Rubber track belts need tensioning, and slackening when they are changed. This part carries the front idler's axle and moves along the hull side.

Datum: idler axis at its normal place; x rearward, z up, in mm.

- Axle root: 32 diameter, square to the hull, permanently joined.
- Hull bolts: two M10 at (-25, -34) and (25, -58), tightened from outside.
- Travel: 15 forward and 35 rearward.
- An M8 jack screw pushes forward; its tip stands at (52, -10), 10 out from the hull's face.
- Belt load: 2.3 kN rearward and 1.3 kN down, 90 out from the hull.
- The idler turns 24 out from the hull; part, washers and bolt heads must stay inside that.
- Mud and water; 200 needed yearly.

A flat plate sliding on the hull needs no guide rails. Two slots, 11 mm wide with 50 mm between end centres, give the whole travel. They are set 10 mm forward of the bolts' normal place, because the rearward travel is the longer.

The plate is 12 mm S355, laser-cut. With 2 mm washers and 6.4 mm bolt heads the stack is 20.4 mm high, 3.6 mm clear of the idler. The axle sits in a 32.2 mm hole and is welded. The rear edge is straight from z = -67 to 1, so the jack screw bears squarely.

The belt's overhung pull tries to lift the front of the plate about its rear edge. At full forward take-up the lower bolt is only 12 mm from that edge and helps little. The upper one, 62 mm from it, sees about 2.3 kN x 90 / 62 = 3.3 kN. The bolts must be tightened above that. This is the price of a short plate.

The model, in build123d:

```python
"""Idler slide. The origin is the idler's axis; x runs rearward, y is up (the brief's z), and z is the plate's thickness."""

from build123d import *

SLIDE_T, SLIDE_ENDS, SLIDE_BOLTS, IDLER_ROOT = 12, (-72, 52), [(-25, -34), (25, -58)], 32
SLIDE_SLACK, SLIDE_TAKE_UP = 35, 15  # rearward to change a track, forward to tension it
CLEAR = {3: 3.4, 4: 4.5, 5: 5.5, 6: 6.6, 8: 9, 10: 11, 12: 12.5, 16: 16.5, 22: 22.5}


def outline(corners, plane=Plane.XY):
    """A sketch through corners (x, y) or (x, y, radius)."""
    if sum(a[0] * b[1] - b[0] * a[1] for a, b in zip(corners, corners[1:] + corners[:1])) < 0:
        corners = corners[::-1]
    with BuildSketch(plane) as sketch:
        Polygon(*[c[:2] for c in corners], align=None)
        for corner in corners:
            if len(corner) > 2:
                fillet(sketch.vertices().sort_by_distance((*corner[:2], 0))[0], corner[2])
    return sketch.sketch


front, rear = SLIDE_ENDS
with BuildPart() as part:
    with BuildSketch():
        add(outline([(front, -48, 8), (-24, -72, 8), (rear, -72, 5), (rear, 4, 5), (16, 28, 20), (-16, 28, 20), (front, -20, 8)]))
        Circle(IDLER_ROOT / 2 + 0.1, mode=Mode.SUBTRACT)
        with Locations(*[(x + (SLIDE_TAKE_UP - SLIDE_SLACK) / 2, y) for x, y in SLIDE_BOLTS]):
            SlotCenterToCenter(SLIDE_SLACK + SLIDE_TAKE_UP, CLEAR[10], mode=Mode.SUBTRACT)
    extrude(amount=SLIDE_T)

result = part.part
```
